Job: the moving half of a lid hinge on a country-style blanket chest. It lies on top of the lid, in full view, and people sit beside it. Two a chest, 1,200 a year, indoors.

Datum is the hinge axis, with distances measured forward over the lid. The pin is 4 mm in diameter with 26 mm between its heads. The fixed half has one knuckle on it, 12 mm wide, centred, 8.5 mm outside diameter. The lid's top lies 4.25 mm below the axis. Three 3.5 mm pan-head screws enter the lid on the strap's centre line at 23, 47 and 160 mm.

The lid is solid pine, and 400 mm of it moves 4 mm a year in the direction of the strap. When someone leans on the open lid, the strap is pushed along its length against the pin with 400 N.

The 400 N acts 3.25 mm from the middle of the sheet and tries to unroll the knuckles, so they set the material. Two knuckles of 2 mm sheet, 12.4 mm wide together, see about 175 MPa. Soft drawing sheet can yield from 140 MPa; S355 has room.

The strap is laser cut, then curled 295 degrees round a 4.5 mm bore. That leaves room for powder coat on a 4 mm pin. The gap between the knuckles is 13.6 mm, 0.8 mm of play either side of the fixed one, so they also locate the lid sideways.

The near screws have round 4 mm holes. Between the first and last screw the lid moves 137 / 400 × 4 = 1.4 mm, so the far hole is a slot 5.5 mm long, in which the screw can shift 2 mm in all. The strap is 26 mm wide, narrows to a neck and ends in a spear tip, 193 mm from the axis, for the country look.

The model, in FreeCAD:

```python
"""Hinge strap."""

import math

import FreeCAD as App
import Part
from FreeCAD import Vector

SHEET, STRAP_W, SCREW_HOLE = 2, 26, 4
HALF = STRAP_W / 2
PIN_D = 4
BORE_R = PIN_D / 2 + 0.25  # with room for the powder coat
KNUCKLE_R, CURL = BORE_R + SHEET, 295
KNUCKLE_W, KNUCKLE_GAP = 12, 0.8  # the middle knuckle and the play beside it
FORK_W, SHOULDER = KNUCKLE_W + 2 * KNUCKLE_GAP, KNUCKLE_R + KNUCKLE_GAP
STRAP = [(HALF, 0, 0), (HALF, 90, 200), (10.5, 147, 4), (8, 153, 2), (12, 157, 2), (12, 168, 10), (6, 193, 3)]
STRAP_SCREWS, STRAP_SLIP = (23, 47, 160), 1.5  # the far one stands in a short slot


def outline(half):
    """A symmetric plate with rounded corners."""
    corners = [(Vector(-x, -s, 0), r) for x, s, r in half]
    corners += [(Vector(x, -s, 0), r) for x, s, r in reversed(half)]
    edges = []
    last = corners[-1][0]  # a sharp corner
    for i, (point, radius) in enumerate(corners):
        if not radius:
            edges.append(Part.LineSegment(last, point).toShape())
            last = point
            continue
        back = (corners[i - 1][0] - point).normalize()
        ahead = (corners[i + 1][0] - point).normalize()
        angle = back.getAngle(ahead) / 2
        setback = radius / math.tan(angle)
        start, end = point + back * setback, point + ahead * setback
        middle = point + (back + ahead).normalize() * (radius / math.sin(angle) - radius)
        edges.append(Part.LineSegment(last, start).toShape())
        edges.append(Part.Arc(start, middle, end).toShape())
        last = end
    return Part.Face(Part.Wire(edges))


def slot(y, slip, diameter):
    """A slot along Y, centred on the strap."""
    r = diameter / 2
    low, high = y - slip / 2, y + slip / 2
    return Part.Face(Part.Wire([
        Part.LineSegment(Vector(r, low, 0), Vector(r, high, 0)).toShape(),
        Part.Arc(Vector(r, high, 0), Vector(0, high + r, 0), Vector(-r, high, 0)).toShape(),
        Part.LineSegment(Vector(-r, high, 0), Vector(-r, low, 0)).toShape(),
        Part.Arc(Vector(-r, low, 0), Vector(0, low - r, 0), Vector(r, low, 0)).toShape(),
    ]))


*near, far = [-s for s in STRAP_SCREWS]
plate = outline(STRAP).extrude(Vector(0, 0, SHEET))
for y in near:
    plate = plate.cut(Part.makeCylinder(SCREW_HOLE / 2, SHEET + 2, Vector(0, y, -1)))
long_hole = slot(far, STRAP_SLIP, SCREW_HOLE).extrude(Vector(0, 0, SHEET + 2))
plate = plate.cut(long_hole.translated(Vector(0, 0, -1)))
plate = plate.translated(Vector(0, 0, -KNUCKLE_R))

section = Part.makePolygon([
    Vector(-HALF, 0, -KNUCKLE_R),
    Vector(-HALF, 0, -BORE_R),
    Vector(HALF, 0, -BORE_R),
    Vector(HALF, 0, -KNUCKLE_R),
    Vector(-HALF, 0, -KNUCKLE_R),
])
curl = Part.Face(section).revolve(Vector(0, 0, 0), Vector(1, 0, 0), CURL)

fork = Part.makeBox(FORK_W, 2 * SHOULDER, 2 * SHOULDER, Vector(-FORK_W / 2, -SHOULDER, -SHOULDER))

result = plate.fuse(curl).cut(fork).removeSplitter()
Part.show(result)
```
